A 150 g toy robot stands on stiff legs that swing from its axles; this one serves on the right side. Measure from the hip axis and the leg's inner plane, outward positive. A hip cap is pushed in from the inner side by hand: a 13.6 mm plug that reaches 7.3 mm, a 15.6 mm flange whose outer face lies at 1.8 mm, and a 2 mm wide key below the axis that reaches 3.2 mm. The foot has two 2.4 mm pegs, 7.5 mm either side of the centre line and 79.8 mm below the axis, which enter from outside and fill 0 to 2.65 mm. Its uprights begin at 72.3 mm, 13.4 mm apart, close in to 11 mm at 75.2 mm and leave 6.2 mm between them from 77 mm down, and its sole block starts at 82.4 mm. Other parts pass inside the inner plane and beyond 11 mm. In mid-step two legs carry the robot, and it lands hard. Indoor use; 100,000 a year; mating sizes vary by 0.1 mm.

The load is under 1 N a leg, so handling and landings matter more than strength in standing. I mould it in ABS as a shell open at the inner plane, with 1 mm walls. Everything then draws straight, and the material left between the hollows forms cross ribs at hip, collar and knee.

The hip is 20 mm across. Inside it a 15.7 mm ring stops the cap's flange at 1.8 mm and grips the plug over 2.4 mm with eight crush ribs, which absorb the 0.1 mm scatter. A keyway below the axis sets the cap's angle.

The thigh is two hollow bars. Below the knee the shin tapers to a 5.8 mm wide bar that fits between the foot's uprights and ends at 82.3 mm. Two eyes, 2.6 mm thick, take the pegs on three ribs each. The knee disc is the highest point at 9.4 mm, inside the 11 mm limit. A solid disc that began at 5.4 mm would not mould well: it would overhang the collar and the knee's shoulders by about 2 mm, where the walls beneath would lean the wrong way and make a 0.09 mm undercut, and its rim, 3.1 to 4 mm thick, would sink. So the rim runs down to the inner plane as a 1 mm wall with 1° draft, in place of the walls under the overhang, and the disc is hollowed from there until about 1 mm is left behind its face, groove and slot. The vents, rings and slots are for looks.

CAD program (FreeCAD, mm):

```python
"""Right leg."""

import math
import FreeCAD as App
import Part
from FreeCAD import Vector

DRAFT = 1.0
STRAIN, MOST_PRESS = 0.012, 0.08        # what ABS springs back from, and the most interference at a seat's wall
CRUSH, RIB_D = 0.2, 0.6         # interference over its crush ribs, twice the moulding tolerance
LEAD = 0.3                      # lead-in chamfer
LAND = 2.8                      # the straight part of a seat that grips
PEG_D = 2.4
LEG_WALL = 1
HIP_R, HIP_T, HIP_EDGE = 10, 6.8, 1.6
HIP_LOWER = [(HIP_R, 0), (HIP_R, -13), (5.8, -17.5)]
VENT_Y, VENT_L, VENT_PITCH = -12.6, 4.8, 1.9
THIGH_BARS, THIGH_T = [(-5, 0.2), (1.3, 5)], 6
COLLAR_HALF, COLLAR_Y, COLLAR_T = 6, -28, 6.9
KNEE_Y, KNEE_T = -39, 7.3
KNEE = [(COLLAR_HALF, -36.4), (9.5, -40), (9.5, -49.3), (6.5, -52.3)]
KNEE_DISC_R, KNEE_TOP = 8.7, 9.4
KNEE_GROOVE_R, KNEE_HEAD_R, KNEE_SLOT_ANGLE = 6.2, 4.3, -48
KNEE_DIMPLE, KNEE_EDGE, KNEE_RIB_Z = (5.4, -48.8), 0.7, 1.4
SHIN_HALF, SHIN_T = 6.5, 5.6
SHIN_TAPER = [(SHIN_HALF, -72), (5.3, -75), (2.7, -77.1)]
RAM_HALF, RAM_T, ANKLE_Y = 2.9, 6.8, -82.3
RING_R, RING_Z, RING_L, RING_PITCH, RING_COUNT = 3.7, 4, 2.8, 4.5, 4
ANKLE_SLOT_Y, ANKLE_SLOT_L = -78.2, 4.6
FOOT_PEG_X, FOOT_PEG_Y, ANKLE_EYE_D, ANKLE_EYE_T = 7.5, -79.8, 4.8, 2.6
CAP_D = 13.6
CAP_FLANGE_D = 15.6
CAP_SEAT_Z = 1.8
CAP_KEY_W, CAP_KEY_Z = 2, 3.2


def polar(origin, radius, angle):
    """The point at a radius and angle from origin."""
    return origin[0] + radius * math.cos(math.radians(angle)), origin[1] + radius * math.sin(math.radians(angle))


def taper(length):
    """What draft takes off a diameter over a length."""
    return 2 * abs(length) * math.tan(math.radians(DRAFT))


def moved_in(points, inset):
    """A convex outline with its sides moved in."""
    corners = []
    for before, at, after in zip(points[-1:] + points[:-1], points, points[1:] + points[:1]):
        u = Vector(at[0] - before[0], at[1] - before[1], 0).normalize()
        v = Vector(after[0] - at[0], after[1] - at[1], 0).normalize()
        k = inset / abs(u.x * v.y - u.y * v.x)
        corners.append((at[0] + k * (v.x - u.x), at[1] + k * (v.y - u.y)))
    return corners


def plate(points, z0, z1, inset=0):
    """A drafted pad or pocket with a polygon's outline."""
    wires = []
    for z, d in ((z0, inset), (z1, inset + taper(z1 - z0) / 2)):
        corners = moved_in(points, d)
        wires.append(Part.makePolygon([Vector(x, y, z) for x, y in corners + corners[:1]]))
    return Part.makeLoft(wires, True, True)


def boss(at, d, z0, z1):
    """A drafted round boss or recess, d across at z0."""
    length = abs(z1 - z0)
    return Part.makeCone(d / 2, (d - taper(length)) / 2, length, Vector(at[0], at[1], z0), Vector(0, 0, z1 - z0))


def tight(d):
    """The size of the seat for a peg that is d across."""
    return round(d - min(STRAIN * d, MOST_PRESS), 2)


def crush_ribs(at, d, z0, z1, count, first=0):
    """Half-round ribs, led in at the mouth z0, in a seat that is d across."""
    way = math.copysign(1, z0 - z1)
    length = abs(z1 - z0) - 0.4 - LEAD
    ribs = []
    for k in range(count):
        x, y = polar(at, (d - CRUSH + RIB_D) / 2, first + k * 360 / count)
        rib = Part.makeCylinder(RIB_D / 2, length, Vector(x, y, z1), Vector(0, 0, way))
        tip = Part.makeCone(RIB_D / 2, RIB_D / 2 - LEAD / 2, LEAD, Vector(x, y, z1 + way * length), Vector(0, 0, way))
        ribs.append(rib.fuse(tip))
    return ribs


def grip(body, at, d, z0, z1, count=3):
    """Gives body a ribbed seat from its mouth z0 for a peg of diameter d."""
    mouth, way = Vector(at[0], at[1], z0), Vector(0, 0, z1 - z0)
    r = tight(d) / 2
    body = body.cut(Part.makeCone(r + LEAD / 2, r, LEAD, mouth, way))
    body = body.cut(Part.makeCylinder(r, abs(z1 - z0), mouth, way))
    return body.fuse(crush_ribs(at, d, z0, z1, count, 180 / count)).removeSplitter()


def slot(a, b, width, z0, z1):
    """A drafted rib or groove with round ends centred on a and b."""
    along = Vector(b[0] - a[0], b[1] - a[1], 0).normalize()
    across = Vector(-along.y, along.x, 0)
    wires = []
    for z, r in ((z0, width / 2), (z1, (width - taper(z1 - z0)) / 2)):
        start, end = Vector(a[0], a[1], z), Vector(b[0], b[1], z)
        u, v = along * r, across * r
        wires.append(Part.Wire([
            Part.LineSegment(start - v, end - v).toShape(),
            Part.Arc(end - v, end + u, end + v).toShape(),
            Part.LineSegment(end + v, start + v).toShape(),
            Part.Arc(start + v, start - u, start - v).toShape()]))
    return Part.makeLoft(wires, True, True)


def both_sides(points):
    """An outline from its right half."""
    return points + [(-x, y) for x, y in reversed(points)]


def rectangle(x0, x1, y0, y1):
    return [(x0, y0), (x1, y0), (x1, y1), (x0, y1)]


def top_edges_along_y(solid, height):
    return [e for e in solid.Edges
            if all(abs(v.Z - height) < 1e-4 for v in e.Vertexes) and abs(e.Vertexes[0].X - e.Vertexes[-1].X) < 1e-4]


def round_bar(x0, x1, y0, y1, height, radius):
    """A drafted bar along Y on the leg's back plane, its two top edges rounded."""
    bar = plate(rectangle(x0, x1, y0, y1), 0, height)
    return bar.makeFillet(radius, top_edges_along_y(bar, height))


def hip_block(inset):
    height = HIP_T - inset
    wires = []
    for z, d in ((0, inset), (height, inset + taper(height) / 2)):
        r = HIP_R - d
        lower = [(r, 0)] + moved_in(both_sides(HIP_LOWER), d)[1:-1] + [(-r, 0)]
        sides = Part.makePolygon([Vector(x, y, z) for x, y in lower])
        arc = Part.Arc(Vector(-r, 0, z), Vector(0, r, z), Vector(r, 0, z)).toShape()
        wires.append(Part.Wire(sides.Edges + [arc]))
    block = Part.makeLoft(wires, True, True)
    top = [e for e in block.Edges if all(abs(v.Z - height) < 1e-4 for v in e.Vertexes)]
    return block.makeChamfer(HIP_EDGE - 0.6 * inset, [e for e in top if e.CenterOfMass.y > HIP_LOWER[1][1] + 3])


def knee_block(inset):
    height = KNEE_T - inset
    block = plate(both_sides(KNEE), 0, height, inset)
    return block.makeChamfer(KNEE_EDGE, top_edges_along_y(block, height))


def shin_block(inset):
    height = SHIN_T - inset
    top = KNEE[-1][1] + (-0.05 if inset else 0.5)
    curve = [Vector(x - inset, y + 0.4 * inset, 0) for x, y in SHIN_TAPER]
    block = plate(rectangle(-curve[0].x, curve[0].x, curve[2].y, top), 0, height)
    # the lower corners are rounded by drafted arcs
    circle = Part.Arc(*curve).toShape().Curve
    corner = Part.makeBox(10, 10, height, Vector(curve[2].x - 0.5, curve[0].y - 9.5, 0))
    corner = corner.cut(Part.makeCone(circle.Radius, circle.Radius - taper(height) / 2, height, circle.Center))
    return block.cut(corner).cut(corner.mirror(Vector(0, 0, 0), Vector(1, 0, 0)))


def knee_disc(points):
    """A profile of radii and heights, revolved about the knee's axis."""
    profile = Part.Face(Part.makePolygon([Vector(r, KNEE_Y, z) for r, z in points + points[:1]]))
    return profile.revolve(Vector(0, KNEE_Y, 0), Vector(0, 0, 1), 360)


def make_right_leg():
    wall, hip_end, knee_end = LEG_WALL, HIP_LOWER[-1][1], KNEE[-1][1]
    rings = [knee_end + 0.2 - k * RING_PITCH for k in range(RING_COUNT)]
    solids = [hip_block(0), knee_block(0), round_bar(-COLLAR_HALF + 0.05, COLLAR_HALF - 0.05, KNEE_Y, COLLAR_Y, COLLAR_T, 1.6),
              round_bar(-RAM_HALF, RAM_HALF, ANKLE_Y, knee_end + 0.5, RAM_T, RAM_HALF - 0.4)]
    solids += [round_bar(x0, x1, COLLAR_Y - 0.5, hip_end + 0.5, THIGH_T, (x1 - x0) / 2 - 0.4) for x0, x1 in THIGH_BARS]
    rooms = [hip_block(wall), knee_block(wall), round_bar(wall - COLLAR_HALF, COLLAR_HALF - wall, KNEE_Y, COLLAR_Y - wall, COLLAR_T - wall, 0.8),
             round_bar(wall - RAM_HALF, RAM_HALF - wall, ANKLE_Y + wall, knee_end - 0.1, RAM_T - wall, RAM_HALF - wall - 0.4)]
    rooms += [round_bar(x0 + wall, x1 - wall, COLLAR_Y + 0.1, hip_end - 0.1, THIGH_T - wall, (x1 - x0) / 2 - wall - 0.3) for x0, x1 in THIGH_BARS]

    # the outside
    leg = solids[0].fuse(solids[1:]).removeSplitter()
    leg = leg.fuse(shin_block(0)).removeSplitter()
    leg = leg.fuse([Part.makeCylinder(RING_R, RING_L, Vector(0, y, RING_Z), Vector(0, -1, 0)) for y in rings]).removeSplitter()
    # the knee disc's rim runs down to the open back, so that it overhangs nothing
    leg = leg.fuse(knee_disc([
        (0, 0), (KNEE_DISC_R, 0), (KNEE_DISC_R - 0.16, KNEE_TOP - 0.6), (KNEE_DISC_R - 0.7, KNEE_TOP),
        (KNEE_GROOVE_R, KNEE_TOP), (KNEE_GROOVE_R - 0.9, KNEE_TOP - 1.2), (KNEE_HEAD_R + 0.1, KNEE_TOP - 1.2),
        (KNEE_HEAD_R, KNEE_TOP), (0, KNEE_TOP)])).removeSplitter()
    leg = leg.fuse(slot((FOOT_PEG_X, FOOT_PEG_Y), (-FOOT_PEG_X, FOOT_PEG_Y), ANKLE_EYE_D, 0, ANKLE_EYE_T)).removeSplitter()

    # hollowed from the back; what stays between the rooms are its ribs
    for room in rooms:
        leg = leg.cut(room)
    leg = leg.cut(shin_block(wall))
    leg = leg.cut(plate(rectangle(wall + 0.1 - SHIN_HALF, SHIN_HALF - wall - 0.1, knee_end - 1, knee_end + 2), 0, KNEE_RIB_Z)).removeSplitter()
    leg = leg.fuse(slot((0, ANKLE_SLOT_Y + ANKLE_SLOT_L / 2), (0, ANKLE_Y + 1.5), 2.6, RAM_T - wall + 0.1, RAM_T - wall - 0.7)).removeSplitter()
    # the knee disc's room follows its rim, face and groove; a pad backs its slot
    leg = leg.cut(knee_disc([
        (0, 0), (KNEE_DISC_R - wall, 0), (KNEE_DISC_R - wall - 0.16, KNEE_TOP - wall), (KNEE_GROOVE_R + 0.5, KNEE_TOP - wall),
        (KNEE_GROOVE_R - 0.4, KNEE_TOP - 1.2 - wall), (KNEE_HEAD_R - wall, KNEE_TOP - 1.2 - wall),
        (KNEE_HEAD_R - wall - 0.05, KNEE_TOP - wall), (0, KNEE_TOP - wall)])).removeSplitter()
    leg = leg.fuse(slot(polar((0, KNEE_Y), KNEE_HEAD_R - 2, KNEE_SLOT_ANGLE), polar((0, KNEE_Y), 2 - KNEE_HEAD_R, KNEE_SLOT_ANGLE),
                        1.6 + 2 * wall, KNEE_TOP - wall + 0.1, KNEE_TOP - 0.9 - wall)).removeSplitter()
    for y in rings[1:]:
        leg = leg.cut(plate(rectangle(-2.1, 2.1, y - RING_L + 0.8, y - 0.8), SHIN_T - wall, RAM_T - wall + 0.2))

    # seat and keyway of the hip cap
    leg = leg.fuse(boss((0, 0), CAP_FLANGE_D + 0.1, HIP_T - 0.5, CAP_SEAT_Z)).removeSplitter()
    leg = grip(leg, (0, 0), CAP_D, CAP_SEAT_Z, CAP_SEAT_Z + LAND, 8)
    leg = leg.cut(boss((0, 0), CAP_D + taper(HIP_T - CAP_SEAT_Z - LAND), HIP_T, CAP_SEAT_Z + LAND))
    leg = leg.cut(plate(rectangle(-CAP_KEY_W / 2 - 0.05, CAP_KEY_W / 2 + 0.05, -CAP_FLANGE_D / 2 - 0.4, 0), CAP_SEAT_Z, CAP_KEY_Z + 0.2))

    # vents, knee screw, dimples, ankle slot and the eyes for the foot
    for x in (-VENT_PITCH, 0, VENT_PITCH):
        leg = leg.cut(slot((x, VENT_Y + VENT_L / 2 - 0.5), (x, VENT_Y - VENT_L / 2 + 0.5), 1, HIP_T, HIP_T - 0.4))
    leg = leg.cut(slot(polar((0, KNEE_Y), KNEE_HEAD_R, KNEE_SLOT_ANGLE), polar((0, KNEE_Y), -KNEE_HEAD_R, KNEE_SLOT_ANGLE),
                       1.6, KNEE_TOP, KNEE_TOP - 0.9))
    leg = leg.cut(slot((0, ANKLE_SLOT_Y + ANKLE_SLOT_L / 2 - 0.5), (0, ANKLE_SLOT_Y - ANKLE_SLOT_L / 2 + 0.5), 1.05, RAM_T, RAM_T - 0.45))
    for way in (1, -1):
        dent = (way * KNEE_DIMPLE[0], KNEE_DIMPLE[1])
        leg = leg.fuse(boss(dent, 3.2, KNEE_T - wall, KNEE_T - 2 * wall)).removeSplitter()
        leg = leg.cut(boss(dent, 1.4, KNEE_T, KNEE_T - wall))
        leg = grip(leg, (way * FOOT_PEG_X, FOOT_PEG_Y), PEG_D, ANKLE_EYE_T, 0)
        leg = leg.cut(plate(rectangle(way * (RAM_HALF + 0.1), way * (FOOT_PEG_X - 2.3), FOOT_PEG_Y - 1.4, FOOT_PEG_Y + 1.4), 0, ANKLE_EYE_T - wall))
    return leg.removeSplitter()


result = make_right_leg()
Part.show(result)
```
